Each robot has two power supplies whose screw terminals carry 230 V and 24 V at their lower end, in a bay that may become damp, and this part must shut those terminals in for good; that makes 40 a year. The supply's end face is 81 mm wide and 31 mm deep, including a 2 mm mounting plate at the back that continues downward and has screws with 7.6 mm heads at ±34 mm from the middle. Two cables, 6.5 and 8 mm thick, come from below at ±20 mm, and the enclosed space is to be filled with sealant.

The cap is a small open tray that is bonded to the supply and filled with silicone round both cables. It bears no load, so the sealant and the screws beside it set its shape. Forty a year do not pay for a mould, and PA12 is sintered without one.

Its depth of 29 mm covers the end face in front of the mounting plate. Its width of 58 mm ends 1.2 mm short of the screw heads, so the supply can still be unscrewed with the cap in place. It is 14 mm high with 1.5 mm walls, which leaves a space 12.5 mm deep for cable ends and silicone.

Two 8.4 mm holes in the floor lie at ±20 mm, straight below the cables' ends. Both have the size of the thicker cable, so the cap has no left or right hand; silicone fills the ring round the thinner one. The corners are rounded by 3 mm.

The part in OpenSCAD (millimetres):

```openscad
// Terminal cap. Shuts in a power supply's screw terminals; it is bonded on, and filled with silicone round both cables.

$fn = 96;

CORD_D = 8;
TERMINAL_CAP = [29, 58, 14];
TERMINAL_CAP_T = 1.5;
SUPPLY_LEAD_Y = 20;
SIDES = [-1, 1];

depth = TERMINAL_CAP[0];
width = TERMINAL_CAP[1];
height = TERMINAL_CAP[2];
t = TERMINAL_CAP_T;
corner_r = 3;
eps = 0.01;

module rounded_rectangle(size, r) {
    offset(r = r)
        square([size[0] - 2 * r, size[1] - 2 * r], center = true);
}

difference() {
    translate([0, 0, -height])
        linear_extrude(height)
            rounded_rectangle([depth, width], corner_r);

    // Cavity, open at the top
    translate([0, 0, -height + t])
        linear_extrude(height - t + eps)
            rounded_rectangle([depth - 2 * t, width - 2 * t], corner_r - t);

    // Cable holes
    for (s = SIDES)
        translate([0, s * SUPPLY_LEAD_Y, -height - eps])
            cylinder(d = CORD_D + 0.4, h = t + 2 * eps);
}
```
